- Closes the chamber behind a robot's beam, which holds a motor and the harness. A drag chain lies on its top.
- Datum: beam's centre; u right, v up, w forward from the beam's mounting plane.
- Beam: 94 high and 400 long; its flanges end at w -19.5.
- Columns at u ±200: M4 screws at v ±41, w -26 and -59, reaching 10 mm in.
- Motor inside: v -36.7 to 19.7, rear face at w -63.
- Chain's fixed foot on top: M3 at u -72, w -26 and -48.
- Leads and two air tubes rise to the chain through a 21 mm bush at u -112, w -42.5.
- Columns end at w -66.
- Must come off without disturbing the beam.
- 400 needed a year.

As it must come off alone, it is a separate channel, screwed only to the columns and 0.5 mm clear of the beam's flanges. It is extruded in 6063, because the section is constant and a bent sheet would have no metal at the ends for screws.

The rear wall is 2.5 mm thick and ends flush with the columns at w -66. That leaves 0.5 mm behind the motor, which is close but enough for a part that does not move. Top and bottom are 4 mm. Bosses 12 wide and 9.5 thick run along the inside at w -26 and -59, and take M4 threads 12 deep in each end. The lower ones end 0.8 mm below the motor.

One chain screw lands in a boss and the other in the 4 mm wall, which still gives eight turns of M3. The ends are milled to the beam's length, so that both fit between the same columns; the holes are drilled in a jig.

The part in build123d (millimetres):

```python
"""Beam back. Closes the chamber of the X motor and the harness; the drag chain lies on it."""

from build123d import *

FRONT = (0, -1, 0)
SIDES = (-1, 1)
CUT = Mode.SUBTRACT
PITCH = {2: 0.4, 3: 0.5, 4: 0.7, 5: 0.8, 6: 1, 8: 1.25}
DIE_R = 0.5  # corners of extruded sections
BASE_W = 400
BEAM_H = 94
BEAM_WALL = 4
BEAM_BED_Y = 396
BEAM_SEAM_W = -20
BEAM_REAR_W = -66
BEAM_SCREW_V = 41
BEAM_BACK_SCREW_WS = (-26, -59)
BEAM_BOSS_V = 37.5
CHAIN_PITCH = 20
CHAIN_Y = 433
CHAIN_BEND_X = 138
CHAIN_LOWER = 11
CHAIN_UPPER = 7
CHAIN_SCREW_Y = 11
CHAIN_FIXED_X, CHAIN_MOVING_X = (CHAIN_BEND_X - (links - 0.5) * CHAIN_PITCH for links in (CHAIN_LOWER, CHAIN_UPPER))
CHAIN_HOLE_X, CHAIN_HOLE_Y, CHAIN_HOLE_D = -112, 438.5, 21


def about(size, middle=0):
    """The two ends of a size that lies about its middle."""
    return middle - size / 2, middle + size / 2


def at_x(x, points):
    return [(x, y, z) for y, z in points]


def toward(point, way):
    return Location(Plane(point, z_dir=way))


def patch(xs, ys, mode=Mode.ADD, radius=0):
    """A rectangle of a sketch, between two x and two y."""
    with Locations((sum(xs) / 2, sum(ys) / 2)):
        size = abs(xs[1] - xs[0]), abs(ys[1] - ys[0])
        RectangleRounded(*size, radius, mode=mode) if radius else Rectangle(*size, mode=mode)


def rod(points, way, d, length, mode=Mode.ADD):
    with Locations(*[toward(p, way) for p in points]):
        Cylinder(d / 2, length, align=(Align.CENTER, Align.CENTER, Align.MIN), mode=mode)


def drill(points, way, d, depth):
    rod(points, way, d, depth, CUT)


def tap_through(points, way, size, depth):
    drill(points, way, size, depth)


def tap_blind(points, way, size, depth, pitch=None):
    pitch = pitch or PITCH[size]
    drill(points, way, size, depth)
    drill(points, way, size - pitch, depth + 2 * pitch)


def ease(section):
    """Rounds the sharp corners of a section, as its extrusion die does."""
    def sharp(corner):
        ways = [e.tangent_at(end) for e in section.edges() for end in (0, 1) if (e @ end - Vector(corner)).length < 1e-5]
        return len(ways) == 2 and abs(ways[0].dot(ways[1])) < 0.95
    fillet([v for v in section.vertices() if sharp(v)], DIE_R)


def both_sides(point):
    return [(side * point[0], point[1]) for side in SIDES]


def beam_flanges(ws, screw_ws):
    """Top and bottom wall of the beam or its back, with bosses for the end screws."""
    for side in SIDES:
        patch((side * (BEAM_H / 2 - BEAM_WALL), side * BEAM_H / 2), ws)
        for w in screw_ws:
            patch((side * BEAM_BOSS_V, side * BEAM_H / 2), about(8 if w > 0 else 12, w))


def beam_end_threads(screw_ws):
    for side in SIDES:
        tap_blind(at_x(side * BASE_W / 2, [p for w in screw_ws for p in both_sides((BEAM_SCREW_V, w))]), (-side, 0, 0), 4, 12)


with BuildPart() as back:
    with BuildSketch(Plane.YZ) as section:
        patch(about(BEAM_H), (BEAM_REAR_W, BEAM_REAR_W + 2.5))
        beam_flanges((BEAM_REAR_W, BEAM_SEAM_W), BEAM_BACK_SCREW_WS)
        ease(section)
    extrude(amount=BASE_W / 2, both=True)
    beam_end_threads(BEAM_BACK_SCREW_WS)
    drill([(CHAIN_HOLE_X, BEAM_H / 2, BEAM_BED_Y - CHAIN_HOLE_Y)], FRONT, CHAIN_HOLE_D, BEAM_WALL)
    tap_through([(CHAIN_FIXED_X, BEAM_H / 2, BEAM_BED_Y - y) for y in about(2 * CHAIN_SCREW_Y, CHAIN_Y)], FRONT, 3, BEAM_H / 2 - BEAM_BOSS_V)

result = back.part
```
